In the tensioner of a rubber track, a spring pushes a sliding yoke forward. This part takes the spring's push and hands it to the yoke's two bars. Each carrier has two, so 120 a year.

Take the spring's axis as the datum. The bars stand upright, from 31 to 41 on either side of it. Each has a slot 15.5 along the axis and 40.4 high. The part is slid in from the side during assembly and must then stay put, though the yoke can be taken apart again.

A guide stem of 22 diameter slides through the middle, with 21 of travel. The spring is 46 outside, of 7 wire, and pushes with 1.75 kN. In hard reverse a shoulder on the guide, 30 across, meets the rear face instead, with 9.2 kN.

Mud and water get everywhere here.

It is a short beam: held at the two bars, 36 out, and loaded round the stem in the middle. The slots set its section, so I use 15 x 40 plate in S355, laser-cut, with clearances of 0.5 and 0.4. Hot-rolled 15 plate may come up to about 1 mm too thick, and would then not enter the slots. So it is measured before cutting, and only plate of 15.2 or less is used.

The weak place is beside the stem's hole, which is 22.5. There (40 - 22.5) x 15² / 6 = 656 mm³ is left. In hard reverse each side brings 4.6 kN over about 28 mm, since the shoulder spreads the load. That is 129 N m and some 195 MPa, against a yield of 355.

It is 110 long, so it stands 14 outside each bar. A 6 mm hole lies there on each side, at 44.3, for a spring pin that clears the bar by 0.3. The pins keep the part from wandering sideways and can be driven out again. These holes are drilled in a jig, as a spring pin wants a truer hole than the laser leaves.

Zinc plating keeps paint out of the sliding fit.

CAD program (build123d, mm):

```python
"""Cross head. z runs forward along the spring's axis, from the rear face; x points up."""

from build123d import *

HUB_HALF = 41
CROSS_T = 15
CROSS_H = 40
CROSS_HALF = 55
CROSS_PIN = (6, 30)
GUIDE_STEM_D = 22
SIDES = {-1: "right", 1: "left"}
CROSS_PIN_Y = HUB_HALF + CROSS_PIN[0] / 2 + 0.3

with BuildPart() as head:
    with BuildSketch():
        RectangleRounded(CROSS_H, 2 * CROSS_HALF, 5)
    extrude(amount=CROSS_T)
    Hole(GUIDE_STEM_D / 2 + 0.25)
    with Locations([(0, s * CROSS_PIN_Y) for s in SIDES]):
        Hole(CROSS_PIN[0] / 2)

result = head.part
```
